Each leg of an outdoor wash gantry has two steel box columns, one behind the other. This part closes their tops and carries the foot of a beam that joins the two legs.

The datum is the centre of the rear column.
- Rear column: 120 mm across the lane, 80 mm deep.
- Front column: 120 × 120 mm, centred 200 mm ahead. Both end at one height.
- Beam foot: 120 × 170 mm and 15 mm thick, centred on the datum. It has four clearance holes for M12, 70 mm apart across the lane and 130 mm along it.
- The beam is bolted on from above at the site and comes off again when the gantry moves.
- A storm across the lane puts about 3 kN m into the joint.
- Rain and salt all year; the columns must not rust from inside.
- We need 300 a year.

One plate over both columns ties their tops together and gives the beam a flat seat. It is S235, 15 mm thick, laser-cut to 120 × 345 mm, welded on and galvanised with the leg. Four M12 threads are tapped in it after the zinc bath, which would fill them, so nobody has to hold a nut. The model still has plain 12 mm holes there, too wide to tap, in place of the smaller ones that the threads need.

The threads lie 65 mm before and behind the datum, 25 mm outside the rear column's walls, so the screws' tips run free. The plate therefore reaches 85 mm to the rear.

The storm's 3 kN m over a lever of 95 mm pulls about 16 kN on each of two screws. At 25 mm from the wall, over some 60 mm of plate less 12.5 mm for the air hole over the rear column, that is about 225 MPa, just below the 235 MPa yield.

A hole over each column lets its air out in the zinc bath: 30 mm over the front column and 25 mm over the rear one, which is what galvanisers ask for on tubes of this size. Holes of 14 mm would be about half that, and trapped air and ash could leave bare steel inside. The beam's foot covers the rear hole. The front hole lies outside the foot, open to the rain, so a tapered EPDM rubber plug is pressed into it with sealant after the bath.

The model, in FreeCAD:

```python
"""Column cap."""

import FreeCAD as App
import Part
from FreeCAD import Vector

FRONT_VENT, REAR_VENT = 30, 25  # let the columns' air out in the zinc bath
PAD = 15


def rhs(w, h, wall):
    return {"type": "box", "w": w, "h": h, "wall": wall, "r": 2 * wall}


def grid(a, b):
    return [(i * a / 2, j * b / 2) for i in (-1, 1) for j in (-1, 1)]


FRONT_COLUMN, FRONT_COLUMN_Y = rhs(120, 120, 4), 1810
REAR_COLUMN, REAR_COLUMN_Y = rhs(120, 80, 4), 2010
COLUMN_FRONT = FRONT_COLUMN_Y - FRONT_COLUMN["h"] / 2
REAR_BOLTS = grid(70, 130)


def oblong(x0, x1, y0, y1, thickness, corner):
    box = Part.makeBox(x1 - x0, y1 - y0, thickness, Vector(x0, y0, 0))
    upright = [e for e in box.Edges if e.BoundBox.ZLength > thickness / 2]
    return box.makeFillet(corner, upright)


def holes(d, points):
    """Through holes along z."""
    return [Part.makeCylinder(d / 2, PAD + 2, Vector(x, y, -1)) for x, y in points]


cap = oblong(-REAR_COLUMN["w"] / 2, REAR_COLUMN["w"] / 2, COLUMN_FRONT - REAR_COLUMN_Y, 85, PAD, 8)
cap = cap.cut(holes(12, REAR_BOLTS))
cap = cap.cut(holes(REAR_VENT, [(0, 0)]))  # the beam's foot covers it
cap = cap.cut(holes(FRONT_VENT, [(0, FRONT_COLUMN_Y - REAR_COLUMN_Y)]))  # plugged after the bath

result = cap
Part.show(result)
```
